This gear passes a motor's torque to the hollow input of a robot's base reducer, with a cable tube standing still through its middle.

Heights are from the top face of the reducer's input flange, up positive.
- Input flange: 112 mm across, 9 thick, six M6 threads on a 96 circle.
- Fixed cable tube: 55 mm outside diameter, on the same axis.
- Pinion: 26 teeth, module 2, 20°, its axis 115 mm away, teeth from -3 to 15.
- Steady bearing above: 70 × 90 × 10, from 17 to 27. Its outer ring floats endwise in a fixed boss 110 across, whose underside is at 17.
- The housing wall is 100 mm or more from the axis.
- The motor's 38 N m peak puts 1.46 kN on the teeth. The gear turns at up to 1410 rpm, in grease, both ways.
- The shop cannot grind gear teeth.
- 300 a year.

The centre distance fixes 89 teeth. With a face of 16 mm, inside the pinion's 18, the tooth root sees 1460 / (16 × 2 × 0.44) = 104 MPa, which suits case-hardened 16MnCr5. The blank is turned, drilled, hobbed and hardened. The flanks stay as hobbed, thinned by 0.08 mm for backlash, and only the pilot and the bearing journal are ground.

A recess 2 mm deep fits over the 112 flange and centres the gear. The 58 bore leaves 1.5 mm round the still tube.

The fixed boss passes close above the screws. With a plain 14 mm web the M6 heads would reach 20, and the boss begins at 17. The heads are therefore sunk 7 mm, which keeps them below the top face and leaves 7 mm of web under them. A 76 mm shoulder lifts the bearing's inner ring to 17, so the web clears the boss by 3 mm.

The part in CadQuery (millimetres):

```python
"""Centre gear 1."""

import math
import cadquery as cq

FIT = 0.04  # play of a pilot, on the diameter; here the recess is larger by it
PRESS = 0.02  # oversize of a shaft that is pressed in, on the diameter; the bearing's journal takes half of it
LEAD = 0.5  # lead-in chamfer
CLEARANCE = 6.6
COUNTERBORE = 11


def polar(radius, angle):
    return radius * math.cos(math.radians(angle)), radius * math.sin(math.radians(angle))


TEETH_1, MODULE_1 = 89, 2
GEAR_1_TEETH, GEAR_1_HUB = (-2, 14), 27
BORE, RECESS, TIP, JOURNAL = 29, 56 + FIT / 2, 91, 35 + PRESS / 4
GEAR_1_SHAPE = (
    (BORE + LEAD, 0),
    (RECESS, 0),
    (RECESS, GEAR_1_TEETH[0] + LEAD),
    (RECESS + LEAD, GEAR_1_TEETH[0]),
    (TIP - LEAD, GEAR_1_TEETH[0]),
    (TIP, GEAR_1_TEETH[0] + LEAD),
    (TIP, GEAR_1_TEETH[1] - LEAD),
    (TIP - LEAD, GEAR_1_TEETH[1]),
    (38, GEAR_1_TEETH[1]),
    (38, 17),
    (JOURNAL, 17),
    (JOURNAL, GEAR_1_HUB - LEAD),
    (JOURNAL - LEAD, GEAR_1_HUB),
    (BORE + LEAD, GEAR_1_HUB),
    (BORE, GEAR_1_HUB - LEAD),
    (BORE, LEAD),
)


def flank(teeth, module, backlash):
    """One flank of a 20 degree involute tooth from root to tip: radius, and angle from the tooth's middle."""
    pitch, pressure = teeth * module / 2, math.radians(20)
    base, root, tip = pitch * math.cos(pressure), pitch - 1.25 * module, pitch + module
    involute = lambda r: math.tan(math.acos(min(base / r, 1))) - math.acos(min(base / r, 1))
    half = (math.pi * module / 2 - backlash) / (2 * pitch) + involute(pitch)
    return [(r, math.degrees(half - involute(r))) for r in (root + (tip - root) * k / 5 for k in range(6))]


BACKLASH = 0.08  # the spur gears' flanks stay as hobbed and hardened, for want of a gear grinder


def tooth_gaps(teeth, module, start, end):
    """What the hob takes from a blank; a tooth stands on +x."""
    side, step = flank(teeth, module, BACKLASH), 360 / teeth
    gaps = cq.Workplane("XY", origin=(0, 0, start)).circle(side[-1][0] + 1)
    for k in range(teeth):
        rising, falling = [[polar(r, k * step + way * a) for r, a in side] for way in (-1, 1)]
        gaps = (
            gaps.spline(rising)
            .lineTo(*polar(side[-1][0] + 0.3, k * step))
            .lineTo(*falling[-1])
            .spline(falling[::-1])
            .lineTo(*polar(side[0][0], (k + 1) * step - side[0][1]))
        )
    return gaps.close().extrude(end - start)


result = (
    cq.Workplane("XZ")
    .polyline(GEAR_1_SHAPE)
    .close()
    .revolve(360, (0, 0), (0, 1))
    .cut(tooth_gaps(TEETH_1, MODULE_1, *GEAR_1_TEETH))
    .copyWorkplane(cq.Workplane("XY", origin=(0, 0, GEAR_1_TEETH[1])))
    .polarArray(96 / 2, 0, 360, 6)
    .cboreHole(CLEARANCE, COUNTERBORE, 7)
)
```
